This is the outer half of a drone's port aileron. The inner half, which carries the control horn, is glued to it at x=1670 mm, so all torque passes that joint.

Measured from the aircraft's centre line, y aft and z up, the hinge line runs from (1670, 254.8, 482.4) to (2052, 245, 484). A 6 mm metal tube lies on it and turns with the aileron. The wing carries the tube in a lug 6 mm wide, 5.8 mm in radius, at x=2028. This lug must not locate the aileron lengthwise, since plastic grows in the sun.

The wing's cove is a cone round the hinge line, about 11.7 mm in radius at x=1670 and 8.7 mm at x=2052, where a fixed trailing edge begins. The wing's trailing edge lies at y=326 and y=295 at those stations.

Travel is 20° each way, with about 0.2 N m of air load. Yearly need: 40.

A light surface matters more than a strong one at 0.2 N m, so I print a closed shell in PA12 with 1 mm skins. A closed section is stiff in torsion, which carries the load to the glued end.

The nose is a cone round the hinge line, 1 mm smaller than the cove all along, so the gap stays even as the aileron swings. The outer end stops 2 mm short of the fixed trailing edge.

Both ends are 2 mm walls, and two 1.2 mm ribs divide the length into thirds. The inner wall is the glue face. A 6.3 mm bore for the tube passes every wall and rib, and before assembly the powder leaves through it.

At x=2028 a notch 9 mm wide clears the 6 mm lug by 1.5 mm a side, which is the room for growth. The material round the notch is left solid, since the skin is cut there.

CAD program (build123d, mm):

```python
"""Port outer aileron."""

import functools
import math
from bisect import bisect
from build123d import *

GLUE = 0.1
PLAY = 0.3  # between printed pieces that come apart
CLEAR = {2.2: 2.5, 2.9: 3.2, 3: 3.4, 4: 4.5, 5: 5.5, 6: 6.6}  # clearance holes
PILOT = {2.2: 1.7, 2.9: 2.3}  # holes for thread-forming screws
LAP = 12  # spigot from one shell into the next
WING = [(115, 28, 396), (1155, 28, 356), (1400, 31, 343), (1600, 44, 331), (1800, 70, 316), (1950, 102, 303), (2100, 146, 291)]
WING_Z, WING_THICK, WING_CAMBER, WING_INCIDENCE = 487, 0.125, 0.035, 2
WING_JOINTS = (115, 600, 700, 1155, 1670, 2100)  # the outer panel parts at 1155, and the joint at 115 slides; the others are bonded
SKIN = 1
RIB = 1.2
TRAILING_EDGE = 1.6
TAIL_Y = 1372
TAIL_SWEEP = 0.05
TAIL_CHORD = 145
TAIL_THICK = 0.13
TAIL_JOINTS = (68, 430, 789)
TAIL_HINGE_AT = 88
HINGES = {"flap": ((115, 295, 480.6), (1155, 268, 480.6), (135, 603, 1135), 400, 90, 15.6),
          "aileron": ((1155, 268, 480.3), (2052, 245, 484), (1180, 1650, 2028), 1604, 90, 14.4),
          "ruddervator": (*((x, TAIL_Y + TAIL_SWEEP * x + TAIL_HINGE_AT, 0) for x in (TAIL_JOINTS[0], 767)), (90, 410, 745), 200, 42, 11)}
HINGE_TUBE, BUSH, LUG_R, END_GAP = (6, 1), (6.1, 8, 6), 5.8, 2
PIN_X, PIN_SEAT = {"flap": (595.5, 704.5), "aileron": (1630,), "ruddervator": (110,)}, 5  # cross pins and screws; the aileron's stands between horn and middle lug, and takes up the bore's play there; with these out, the hinge tube is drawn and the surface comes off
FLAP_RIB, FLAP_PIN = (13, 26, 5), (2, 12)  # on each side of the boom a rib, pinned on the tube, passes the flap's torque: hub, reach and thickness
LUG_FLOAT = 1.5  # one lug locates a surface; at the others it may grow with heat
ARM_R = 22
ARM_X = (2, 5)
CUT = Mode.SUBTRACT
FAR = 3000


def block(x0, x1, y0, y1, z0, z1, mode=Mode.ADD):
    """A box between those limits, in the part that is being built."""
    add(Solid.make_box(abs(x1 - x0), abs(y1 - y0), abs(z1 - z0), Plane((min(x0, x1), min(y0, y1), min(z0, z1)))), mode=mode)


def peg(a, b, d, mode=Mode.ADD):
    """A cylinder from a to b, in the part that is being built."""
    run = Vector(b) - Vector(a)
    add(Solid.make_cylinder(d / 2, run.length, Plane(a, z_dir=run)), mode=mode)


def turned(*outline, mode=Mode.ADD):
    """Revolves an outline of (diameter, z) about Z, in the part that is being built."""
    add(Solid.revolve(Face(Wire.make_polygon([(d / 2, 0, z) for d, z in outline])), 360, Axis.Z), mode=mode)


def facing(at, way, across=None):
    """The place at a point whose z looks that way."""
    return Location(Plane(at, x_dir=across, z_dir=way))


def through(rows, s):
    """The other columns at s, on curves that pass through the rows and never overshoot them."""
    rates = [[(v - u) / (b[0] - a[0]) for u, v in zip(a, b)] for a, b in zip(rows, rows[1:])]
    slopes = [rates[0], *([2 * p * q / (p + q) if p * q > 0 else 0 for p, q in zip(a, b)] for a, b in zip(rates, rates[1:])), rates[-1]]
    k = min(max(bisect([r[0] for r in rows], s) - 1, 0), len(rows) - 2)
    h = rows[k + 1][0] - rows[k][0]
    t = (s - rows[k][0]) / h
    return [(1 + 2 * t) * (1 - t) ** 2 * a + t * (1 - t) ** 2 * h * p + t * t * (3 - 2 * t) * b + t * t * (t - 1) * h * q for a, b, p, q in zip(rows[k], rows[k + 1], slopes[k], slopes[k + 1])][1:]


def spaced(a, b, count):
    return [a + (b - a) * k / (count - 1) for k in range(count)]


def wing_row(x):
    """Leading edge, trailing edge, thickness, height, camber and incidence of the wing at x."""
    front, back = through(WING if x > WING[1][0] else WING[:2], max(x, WING[0][0]))
    return front, back, WING_THICK * (back - front), WING_Z, WING_CAMBER, WING_INCIDENCE


def tail_row(x):
    front = TAIL_Y + TAIL_SWEEP * x
    return front, front + TAIL_CHORD, TAIL_THICK * TAIL_CHORD, 0, 0, 0


def foil_at(row, y):
    """Height of the mean line, and half the thickness, of a four-digit aerofoil at y."""
    front, back, thick, z, camber, incidence = row
    u = max((y - front) / (back - front), 0)
    mean = z + (back - front) * (camber * (4 * u * (1 - u) - 8 / 9) - math.tan(math.radians(incidence)) * (u - 1 / 3))
    return mean, 5 * thick * (0.2969 * math.sqrt(u) - 0.126 * u - 0.3516 * u**2 + 0.2843 * u**3 - 0.1036 * u**4) + u * TRAILING_EDGE / 2


def foil(row, x=0, inset=0):
    """The aerofoil's outline across X; with inset, the room in it, which ends where the skins close in."""
    front, back = row[:2]
    if inset > 0:
        back = max(y for y in spaced(front, back, 400) if foil_at(row, y)[1] > inset + 0.7)

    def skin(t):
        y = front + (back - front) * t * t
        mean, half = foil_at(row, y)
        return Vector(x, y, mean + math.copysign(half, t))

    ts = spaced(-1, 1, 25)
    points = [skin(t) + (skin(t + 1e-4) - skin(t - 1e-4)).normalized().cross(Vector(inset, 0, 0)) for t in ts]
    return Wire([Edge.make_spline(points, parameters=ts), Edge.make_line(points[-1], points[0])])


def aerofoil(row_at, x0, x1, inset=0):
    """A length of wing or tail."""
    count = 6 if row_at is wing_row and x1 > WING_JOINTS[3] + LAP else 2
    return Solid.make_loft([foil(row_at(x), x, inset) for x in spaced(x0, x1, count)])


def row_of(kind):
    return tail_row if kind == "ruddervator" else wing_row


def hinge_point(kind, x):
    a, b = map(Vector, HINGES[kind][:2])
    return a + (b - a) * ((x - a.X) / (b.X - a.X))


def hinge_place(kind, x):
    """On the hinge line at x: X runs outward along it, Y forward, and Z out of the face that carries the horn."""
    way = (hinge_point(kind, 1) - hinge_point(kind, 0)).normalized()
    return facing(hinge_point(kind, x), way.cross(Vector(0, -1, 0)), way)


def nose_radius(kind, x):
    return foil_at(row_of(kind)(x), hinge_point(kind, x).Y)[1] + 0.9


def hinge_nose(kind, x0, x1, grow, mode=Mode.ADD):
    """The cone about the hinge line that a surface's nose and its cove follow, a little longer than x0 to x1."""
    length = (hinge_point(kind, x1) - hinge_point(kind, x0)).length + 4
    add(Solid.make_cone(nose_radius(kind, x0) + grow + 0.05, nose_radius(kind, x1) + grow, length, Plane(hinge_point(kind, x0 - 2), z_dir=Plane(hinge_place(kind, x0)).x_dir)), mode=mode)


def behind_hinge(kind, x0, x1, radii=0, ahead=0, mode=Mode.ADD):
    """All that lies aft of a line so many nose radii and millimetres ahead of the hinge."""
    edge = [(x + past, hinge_point(kind, x).Y - radii * nose_radius(kind, x) - ahead, -FAR) for x, past in ((x0, -2), (x1, 2))]
    add(Solid.extrude(Face(Wire.make_polygon([*edge, (x1 + 2, FAR, -FAR), (x0 - 2, FAR, -FAR)])), (0, 0, 2 * FAR)), mode=mode)


def slab(x0, x1, mode=Mode.ADD):
    block(x0, x1, -FAR, FAR, -FAR, FAR, mode)


def surface(kind, cove, gaps=(END_GAP, END_GAP)):
    """A length of flap, aileron or ruddervator, hollow, pinned on its hinge tube, and notched for the lugs and the horn."""
    row_at, (_, _, bearings, servo_x, _, _) = row_of(kind), HINGES[kind]
    x0, x1 = cove[0] + gaps[0], cove[1] - gaps[1]
    plays = (PLAY, LUG_FLOAT, LUG_FLOAT) if kind == "flap" else (LUG_FLOAT, PLAY, LUG_FLOAT)
    lugs = [(hinge_place(kind, x), BUSH[2] / 2 + play) for x, play in zip(bearings, plays) if x0 < x < x1]
    horns = [hinge_place(kind, servo_x) * Pos(sum(ARM_X) / 2, 0, 0)] * (x0 < servo_x < x1)
    pins = [(hinge_place(kind, x), 1 if x > (x0 + x1) / 2 else -1) for x in PIN_X[kind] if x0 < x < x1]
    slot, (hub, reach, thick) = (ARM_X[1] - ARM_X[0]) / 2 + GLUE, FLAP_RIB
    with BuildPart(mode=Mode.PRIVATE) as part:
        add(aerofoil(row_at, x0, x1))
        with BuildPart(mode=Mode.INTERSECT):
            hinge_nose(kind, *cove, 0)
            behind_hinge(kind, *cove)
        with BuildPart(mode=CUT):
            add(aerofoil(row_at, x0 - 1, x1 + 1, SKIN))
            with BuildPart(mode=Mode.INTERSECT):
                hinge_nose(kind, *cove, -SKIN - 0.15)
                behind_hinge(kind, *cove)
                slab(x0 + 2, x1 - 2, Mode.INTERSECT)
                for x in spaced(x0, x1, 4)[1:-1]:
                    slab(x - RIB / 2, x + RIB / 2, CUT)
                with BuildPart(mode=CUT):  # solid round the notches and pins
                    for at, half in lugs:
                        with Locations(at):
                            block(-half - 2.5, half + 2.5, -LUG_R - 3, ARM_R, -ARM_R, ARM_R)
                    for at in horns:
                        with Locations(at):
                            block(-slot - 2.5, slot + 2.5, -ARM_R - 2, ARM_R, -ARM_R, ARM_R)
                    for at, _ in pins:
                        with Locations(at):
                            block(-4.5, 4.5, -reach - 5 if kind == "flap" else -5, ARM_R, -ARM_R, ARM_R)
        with BuildPart(mode=CUT):
            peg(hinge_point(kind, x0 - 2), hinge_point(kind, x1 + 2), HINGE_TUBE[0] + PLAY)
            for at, way in pins:
                if kind == "flap":  # the rib's pocket in the end, and a way for its pin and a punch
                    extrude(at * Plane.YZ.offset(-way * thick / 2).location * flap_rib_outline(GLUE), amount=way * 2 * thick)
                    with Locations(at):
                        peg((0, 0, -ARM_R), (0, 0, ARM_R), FLAP_PIN[0] + 0.5)
                else:
                    with Locations(at):
                        turned((0, -PIN_SEAT), (PILOT[2.2], -PIN_SEAT), (PILOT[2.2], 0), (CLEAR[2.2], 0), (CLEAR[2.2], PIN_SEAT), (4.8, PIN_SEAT), (4.8, ARM_R), (0, ARM_R))
            for at, half in lugs:
                with Locations(at):
                    block(-half, half, -LUG_R - 1.5, ARM_R, -ARM_R, ARM_R)
            for at in horns:
                with Locations(at):
                    block(-slot, slot, -6, ARM_R, -ARM_R, ARM_R)
                    block(-slot, slot, -ARM_R - PLAY, 0, -2, ARM_R)
    return part.part


def flap_rib_outline(grow=0):
    """A hub with a tapered blade; x points forward."""
    hub, reach, _ = FLAP_RIB
    big, small = hub / 2 + grow, 2.5 + grow
    taper = math.asin((big - small) / reach)
    with BuildSketch(mode=Mode.PRIVATE) as outline:
        Polygon(*((x - r * math.sin(taper), side * r * math.cos(taper)) for x, r, side in ((0, big, 1), (-reach, small, 1), (-reach, small, -1), (0, big, -1))), align=None)
        Circle(big)
        with Locations((-reach, 0)):
            Circle(small)
    return outline.sketch


AILERON_END = (WING_JOINTS[4], HINGES["aileron"][1][0])


@functools.cache
def make_port_outer_aileron():
    return surface("aileron", AILERON_END, (0, END_GAP))


result = make_port_outer_aileron()
```
